Three surge arresters stand on the 2 mm sheet floor of a switchgear panel's cable compartment. Each needs a foot that fixes it there.
- Arrester: 1.5 kg, 240 mm high, base 56 mm across with an M10 thread in its underside. Ribs 100 mm across begin 39 mm up.
- A 5 mm bar on top of the arrester must finish level with a transformer 248 mm high on the same floor, as a fuse lies across both.
- The floor has a 24 mm hole under each arrester. Further holes can go where the foot needs them.
- Once the panel stands on site, an arrester must be changeable from above.
- Arresters stand 210 mm apart. The cable entry plate begins 70 mm behind their axes.
- 4,500 a year; condensation at night.

The arrester's thread is underneath, where nobody can reach once the panel stands. So the foot is bolted to the arrester first, and the pair is then screwed down from above.

The height sets the thickness: 248 − 240 − 5 = 3 mm. A flat plate cut by laser from galvanised sheet gives that, with no fold and no coating step.

An 11 mm hole in the middle takes the M10 bolt. Its head, 18.5 mm over the corners, hangs in the floor's 24 mm hole, so the plate lies flat. Two 9 mm holes for the floor screws are 68 mm either side. The ribs reach out to 50 mm, which leaves 18 mm from rib to screw centre, enough for a socket to come straight down.

At 164 × 60 mm the plate supports the whole 56 mm base, leaves 46 mm to the next foot and stays well clear of the cable entry plate.

CAD program (FreeCAD, mm):

```python
"""Arrester foot."""

import FreeCAD as App
import Part
from FreeCAD import Vector

CLEAR = {3: 3.2, 4: 4.5, 5: 5.5, 6: 6.6, 8: 9, 10: 11, 12: 13.5, 16: 17.5}
ARRESTER_FOOT_T, ARRESTER_SCREWS = 3, [(-68, 0), (68, 0)]


def rod(span, d, centre=(0, 0)):
    return Part.makeCylinder(d / 2, span[1] - span[0], Vector(*centre, span[0]))


def pad(span, size, radius):
    """Rounded rectangle."""
    height = span[1] - span[0]
    box = Part.makeBox(*size, height, Vector(-size[0] / 2, -size[1] / 2, span[0]))
    corners = [e for e in box.Edges if abs(e.BoundBox.ZLength - height) < 0.01]
    return box.makeFillet(radius, corners)


foot = pad((0, ARRESTER_FOOT_T), (164, 60), 5)
foot = foot.cut(rod((0, ARRESTER_FOOT_T), CLEAR[10]))
for centre in ARRESTER_SCREWS:
    foot = foot.cut(rod((0, ARRESTER_FOOT_T), CLEAR[8], centre))

result = foot
Part.show(result)
```
